In a toy's battery bay, this piece joins the plus end of one AA cell to the minus end of the next. Datum: midway between the two cells, height from their axes.

The cells lie side by side, 15.2 mm apart. The bay's roof is at +7.5 mm and 1.5 mm thick, with a 4.1 mm wide slot over each cell; nothing else holds the piece. The door's inner face is at -7.5 mm. Beside the plus end, two plastic ribs about 6.2 mm apart reach down to -4.1 mm. The wall behind is flat but leans in slightly: there is 0.4 mm for the metal's thickness near the door, and 0.26 mm at the roof.

The plus pip presses straight on the piece. At the minus end a steel spring, 5.4 mm across, is soldered on. The cells press with up to 5.2 N, and the current is 0.4 A. Two per toy, so 400,000 a year.

At 400,000 a year a flat blank from strip is the cheapest form, and nothing here needs a bend. Two fingers, 6 mm wide and 15.2 mm apart, stand behind the cells. A strap 2.7 mm high joins them below the plastic ribs, with 0.4 mm to spare there and 0.3 mm above the door.

Each finger ends in a 4 mm tongue that enters the roof's slot. Barbs of 0.15 mm on both edges make it 4.3 mm wide, so they bite in the 4.1 mm slot. The finger's shoulders stop against the roof.

Steel DC01, 0.25 mm thick, is enough because the wall takes the cells' push. Its resistance is small too: 0.13 x 0.0152 / 0.675 = 0.003 ohm, or about 1 mV at 0.4 A. Nickel plating keeps the pip's contact clean and takes solder.

The model, in CadQuery:

```python
"""Bridge contact, drawn lying: x along the row of cells from midway between the two, y up from their axes, z from the wall toward the cells."""

import cadquery as cq

WALL = 1.5

BAY_ROOF = 21.0
CELL_XS = [11.5, 26.7, 41.9]
CELL_Z = 13.5
CONTACT_T = 0.25
CONTACT_W = 6.0
CONTACT_TONGUE = 4.0
GUARD_FOOT = 9.4
CONTACT_FOOT, STRAP_TOP, FINGER_TOP = 6.3 - CELL_Z, GUARD_FOOT - 0.4 - CELL_Z, BAY_ROOF - 0.02 - CELL_Z
TONGUE_TOP = BAY_ROOF + WALL - 0.1 - CELL_Z
BARB = 0.15
BRIDGE_CELLS = [(CELL_XS[0] - CELL_XS[1]) / 2, (CELL_XS[1] - CELL_XS[0]) / 2]


def contact_outline(cells, top):
    w, t = CONTACT_W / 2, CONTACT_TONGUE / 2
    edge = [(w, STRAP_TOP), (w, FINGER_TOP), (t, FINGER_TOP), (t, FINGER_TOP + 0.4), (t + BARB, FINGER_TOP + 0.4), (t, TONGUE_TOP - 0.2), (t - 0.3, top)]
    finger = [*edge, *[(-u, v) for u, v in reversed(edge)]]
    fingers = [(x + u, v) for x in reversed(cells) for u, v in finger]
    return [(cells[0] - w, CONTACT_FOOT), (cells[-1] + w, CONTACT_FOOT), *fingers[1:-1]]


result = cq.Workplane("XY").polyline(contact_outline(BRIDGE_CELLS, TONGUE_TOP)).close().extrude(CONTACT_T)
```
